At the end of a robot's forearm a servo has to be held beside the wrist, not above it, because a second servo fills the middle. The datum is the wrist's centre, with heights measured towards the elbow: two forearm bars end with inner faces 57 mm apart and offer pairs of M4 screws, 13 mm apart, at height 65; the side servo's top face lies at height 35.25, centred 38 mm outboard, with four M2.5 threads on a 12 x 16 mm pattern; the middle servo, 28.5 mm wide, swings 35° each way about the crosswise axis, its corners sweep a radius of 39 mm, and its cable needs room up to height 52. A cover leaves space to 58 mm outboard, wires must pass down the middle, the hand loads the part with up to 3.9 N m, and four are needed a year.

The shape follows from stepping round the middle servo: a crossbar between the forearm's bars, a leg down one side and a foot reaching outboard. One 24 mm thick profile milled from 6061 does this without joints that could work loose.

The crossbar is 10 mm high and sits at height 60 to 70, above the swinging servo and its cable. It has M4 threads in both ends and a 12 mm hole for the wires. The leg starts 17 mm from the centre, 2.75 mm clear of the servo's side, and is 7 mm thick. With 3.9 N m it sees 3,900 / (24 x 7² / 6) = 20 MPa.

The foot is 6 mm thick, about 27 MPa at its root, and ends 52 mm out, inside the cover. The side servo hangs beneath it on four M2.5 screws, with their heads sunk flush to keep the cover low. Generous inside radii suit the cutter and ease the corners.

The part in build123d (millimetres):

```python
"""Wrist carrier. Built in the forearm's frame: the wrist's centre lies at z = -275, +z points to the elbow and +x outboard."""

from build123d import *

FOREARM = 275
SPAR_X = 28.5
SPAR_T = 4
SPAR_SCREW_Y = 6.5
DOWEL_D, DOWEL_L, DOWEL_Y = 3, 8, 13.5
END_T = 10
FORE_END = -215
SERVO_W = 28.5
SERVO_TAIL = 35.25
HORN_Y = 19.5
CRADLE_T = 4.25
PITCH = {2: 0.4, 2.5: 0.45, 3: 0.5, 4: 0.7, 5: 0.8, 6: 1, 8: 1.25, 10: 1.5}
CLEAR = {2: 2.4, 2.5: 2.9, 3: 3.4, 4: 4.5, 5: 5.5, 6: 6.6, 8: 9}
SINK_D = {2: 4.4, 2.5: 5, 3: 6, 4: 8, 5: 10, 6: 11, 8: 15}
DOWEL_PRESS = 0.01
WAY_D = 12
X = Vector(1, 0, 0)
Z = Vector(0, 0, 1)
DOWN = (Align.CENTER, Align.CENTER, Align.MAX)
CUT = Mode.SUBTRACT


def at_y(y):
    """A sketch plane with x and z as its axes, extruded toward -y."""
    return Plane.XZ.offset(-y)


def facing(way, *points):
    """Places of holes or screws whose mouths look that way."""
    return [Location(Plane(p, z_dir=way)) for p in points]


def bore(places, d, depth, lead=0.0):
    with Locations(*places):
        Cylinder(d / 2, depth, align=DOWN, mode=CUT)
        if lead:
            Cone(d / 2, d / 2 + lead, lead, align=DOWN, mode=CUT)


def tap(places, m, depth, blind=True):
    bore(places, m, depth)
    if blind:
        bore(places, m - PITCH[m], depth + 1.6 * PITCH[m])


def clear(places, m, thickness, sunk=0.0):
    bore(places, CLEAR[m], thickness)
    if sunk:
        bore(places, SINK_D[m], sunk)


def ream(places, d, depth):
    """A blind seat for a dowel, drilled a little deeper than the reamer goes."""
    bore(places, d, depth)
    bore(places, round(d - 0.2, 1), depth + 0.5)


def outline(*corners, mode=Mode.ADD):
    """A polygon in the current sketch; a third number rounds that corner."""
    points = [c[:2] for c in corners]
    turn = sum(a[0] * b[1] - a[1] * b[0] for a, b in zip(points, points[1:] + points[:1]))
    face = Face(Wire.make_polygon(points if turn > 0 else points[::-1]))
    for u, v, r in (c for c in corners if len(c) > 2):
        face = face.fillet_2d(r, [face.vertices().sort_by_distance((u, v, 0))[0]])
    add(face, mode=mode)


def tail_screws(z):
    return facing(Z, *((x, y, z) for x in (-8, 8) for y in (-6, 6)))


ELBOW_WAY, WRIST_WAY = facing(Z, (-11, -2, END_T / 2), (-4, 0, FORE_END + END_T))  # for the cables


def spar_screws(side, x, z):
    return facing(side * X, *((side * x, y, z) for y in (-SPAR_SCREW_Y, SPAR_SCREW_Y)))


def spar_dowels(side, x, z):
    return facing(side * X, *((side * x, y, z) for y in (-DOWEL_Y, DOWEL_Y)))


def spar_seats(z, dowelled=True):
    """Threads in both ends of the crossbar for the screws that clamp the forearm's bars (spars), and seats for dowels if wanted; this part has none."""
    for side in (1, -1):
        tap(spar_screws(side, SPAR_X, z), 4, 7.1)
        if dowelled:
            ream(spar_dowels(side, SPAR_X, z), DOWEL_D - DOWEL_PRESS, DOWEL_L - SPAR_T + 0.2)


HORN_X = SERVO_W / 2 + CRADLE_T
SIDE_SERVO = Pos(HORN_X + HORN_Y, 0, 0) * Rot(0, 0, 90)

foot, top = SERVO_TAIL - FOREARM, FORE_END + END_T
with BuildPart() as carrier:
    with BuildSketch(at_y(12)):
        outline((-SPAR_X, top), (-SPAR_X, FORE_END), (17, FORE_END, 4.5), (17, foot, 3), (52, foot), (52, foot + 6, 2), (24, foot + 6, 4.5), (24, FORE_END - 7, 6.5), (SPAR_X, FORE_END - 2), (SPAR_X, top))
    extrude(amount=24)
    clear([Pos(0, 0, -FOREARM) * SIDE_SERVO * p for p in tail_screws(SERVO_TAIL + 6)], 2.5, 6, 2.5)
    bore([WRIST_WAY], WAY_D, END_T)
    spar_seats(FORE_END + END_T / 2, dowelled=False)

result = carrier.part
```
